An upright plate on the right of a lifting ram carries guide blocks and one side of the lift drive. Datum: the ram's axis (y forward negative) and the lower block's centre (z up).

- Two blocks, 100 mm wide, at y = 50, z = 0 and 438; four M10 screws each, 82 (y) x 62 (z). They must be located toward the rear. A hard stop puts about 110 kN on one. A bar welded on in front of each, at y = -30 to -10, presses it back with four M8 set screws.
- Drive plate, 30 thick: back face at y = -182.5, sole at z = 183; M16 screws at z = 218, 283 and 348. It brings 24 kN down, and about 49 kN when the safety catch on it holds a falling ram at its rated 70 kN.
- Deck welded on at z = 423 to 453; back plate at y = 125.
- Buffer pads on the ends at z = -77 and 518, two M8 each, y = 48 and 78.
- 40 mm lock pin at y = -15, z = 108.
- Below z = 98, stay behind y = -180: a motor passes the left side, which mirrors this one.
- Provide a sling point.
- Dusty hall; 20 a year.

Guide blocks, drive and buffer pads all bolt to this plate, so its thickness follows from the screws. In 30 mm of S355, an M16 thread in the front edge keeps 7 mm of steel on each side.

A slot, milled 4 mm deep and 101 mm wide, takes both blocks. Its rear wall locates them, and the spare 1 mm lets them be pressed back against it. The M10 heads are sunk 11 mm from outside, which leaves 15 mm under them; at 110 kN each screw pulls 27.5 kN.

The drive's load should not hang on screws. The laser-cut outline therefore reaches forward to a ledge under the drive plate. At its root 24 kN x 18 mm, to the middle of the 24 mm that bear, bends a section 30 x 51 mm, about 33 MPa; the catch's 49 kN makes it 68 MPa. A 6 mm relief in the corner lets the drive plate seat on both faces. Below the ledge the edge slopes back, clear of the motor.

The lock pin gets a 41 mm hole and the sling one of 50 mm. Slot and drive seat are ground after welding and stress relief.

The part in CadQuery (millimetres):

```python
"""Right tower side. It lies with its outer face on z = 0 and the face toward the ram up.
x runs up from its foot, 77 below the lower block's centre; the heights among the constants are from the floor."""

import cadquery as cq

SKIM = 0.5  # ground off a face
PITCH = {8: 1.25, 16: 2}
CLEAR = {10: 11}
SINK = {10: (18, 11)}  # counterbores


def grid(a, b, x=0, y=0):
    """The corners of a rectangle a x b about (x, y)."""
    return [(x + i * a / 2, y + j * b / 2) for i in (-1, 1) for j in (-1, 1)]


LIFT_HOLE = 50
LARGE_PLATE_Z, LARGE_PLATE_T = 76, 30  # Z drive plate
END_DECK = (830, 375, 20)
END_DECK_Z = 3130
GIRDER = (100, 200, 10, 15)
FOOT = (190, 220, 20)  # of a bridge beam, on the end deck
Y_SEAT = (3790, 100, 22)
RAIL_45_TOP = 60
END_DECK_TOP = END_DECK_Z + END_DECK[2]
FOOT_Z = END_DECK_TOP - SKIM
GIRDER_Z = FOOT_Z + FOOT[2] - SKIM
GIRDER_TOP = GIRDER_Z + GIRDER[1]
Y_RAIL_Z = GIRDER_TOP + Y_SEAT[2] - SKIM
DECK = (580, 1120, 30)
TOWER_T = 30
TOWER_YS = (-55, 125)
TOWER_Z = (2950, 3545)
TOWER_KNEE_Z, LEDGE_H, LEDGE_RELIEF, SLING_HOLE_AT = 3080, 40, 6, (-110, 3400)  # above the X motors each side reaches forward, and ends in a ledge under the Z drive plate
BLOCK_SLOT, BLOCK_PLAY = 4, 1  # the depth of the slot for a side's two blocks, which lie against its rear wall
LANDING_SCREW = (8, 35)
LANDING_SCREW_YS = (48, 78)
LOCK_HOLE = 41
LOCK_Z = 3135
Z_AXIS_Z = 3500
Z_PLATE_DROPS = (60, 100, 290)
Z_PLATE_BOLT = (16, 65)
Z_PLATE_BOLT_ZS = (3245, 3310, 3375)
LOCK_Y = -15
RAIL_35_FLANGE = (100, 18)
RAIL_35_HOLES = grid(62, 82)
RAIL_35_BLOCK_SCREW = (10, 35)
Z_RAIL_Y = 50
Z_BLOCK_ZS = (3027, 3465)  # the upper blocks' screws lie above and below the deck
WING, WING_Y = (2600, 50, 60), -47
DECK_Z = Y_RAIL_Z + RAIL_45_TOP
DECK_TOP = DECK_Z + DECK[2] - 2 * SKIM
TOWER_FLOOR = TOWER_T - BLOCK_SLOT  # a side's thickness under the blocks
Z_RACK_Y = WING_Y - WING[2] + SKIM
Z_PLATE_Y = Z_RACK_Y - LARGE_PLATE_Z


def blind_holes(body, d, depth, spots, plane):
    """Tapped holes under a face, each drilled three pitches deeper."""
    pitch = PITCH[d]
    return (
        body.copyWorkplane(cq.Workplane(plane))
        .pushPoints(spots)
        .cboreHole(d - pitch, d, depth, depth + 3 * pitch)
    )


def on_tower(spots):
    """From (y, z) on the carriage to a side's own x, which runs up from its foot, and y."""
    return [(z - TOWER_Z[0], y) for y, z in spots]


length = TOWER_Z[1] - TOWER_Z[0]
(front, back), (foot, top) = TOWER_YS, TOWER_Z
seat, toe, ledge = Z_PLATE_Y, Z_PLATE_Y - LARGE_PLATE_T, Z_AXIS_Z - Z_PLATE_DROPS[2]
corners = [
    (back, foot), (back, top), (front, top), (seat, DECK_TOP), (seat, ledge),
    (toe, ledge), (toe, ledge - LEDGE_H), (front, TOWER_KNEE_Z), (front, foot),
]
plate = cq.Workplane("XY").polyline(on_tower(corners)).close().extrude(TOWER_T)

# ledge relief, lock hole and lift hole
plate = (
    plate.copyWorkplane(cq.Workplane("XY", origin=(0, 0, TOWER_T)))
    .pushPoints(on_tower([(seat, ledge)])).hole(2 * LEDGE_RELIEF)
    .pushPoints(on_tower([(LOCK_Y, LOCK_Z)])).hole(LOCK_HOLE)
    .pushPoints(on_tower([SLING_HOLE_AT])).hole(LIFT_HOLE)
)

# slot for the blocks
rear = Z_RAIL_Y + RAIL_35_FLANGE[0] / 2
slot_width = RAIL_35_FLANGE[0] + BLOCK_PLAY
plate = plate.cut(
    cq.Workplane("XY")
    .box(length, slot_width, BLOCK_SLOT, centered=False)
    .translate((0, rear - slot_width, TOWER_FLOOR))
)

# block screws, whose heads lie under the outer face
block_screws = on_tower([(Z_RAIL_Y + b, z + a) for z in Z_BLOCK_ZS for a, b in RAIL_35_HOLES])
outer_face = cq.Plane(origin=(0, 0, 0), xDir=(1, 0, 0), normal=(0, 0, -1))
plate = (
    plate.copyWorkplane(cq.Workplane(outer_face))
    .pushPoints([(x, -y) for x, y in block_screws])
    .cboreHole(CLEAR[RAIL_35_BLOCK_SCREW[0]], *SINK[RAIL_35_BLOCK_SCREW[0]])
)

# drive plate bolts
plate = blind_holes(
    plate, Z_PLATE_BOLT[0], 2 * Z_PLATE_BOLT[0],
    [(z - TOWER_Z[0], 0) for z in Z_PLATE_BOLT_ZS],
    cq.Plane(origin=(0, Z_PLATE_Y, TOWER_T / 2), xDir=(1, 0, 0), normal=(0, -1, 0)),
)

# landing screws in both ends
for x, way in ((0, -1), (length, 1)):
    plate = blind_holes(
        plate, LANDING_SCREW[0], 2.25 * LANDING_SCREW[0],
        [(y, 0) for y in LANDING_SCREW_YS],
        cq.Plane(origin=(x, 0, TOWER_FLOOR / 2), xDir=(0, 1, 0), normal=(way, 0, 0)),
    )

result = plate
```
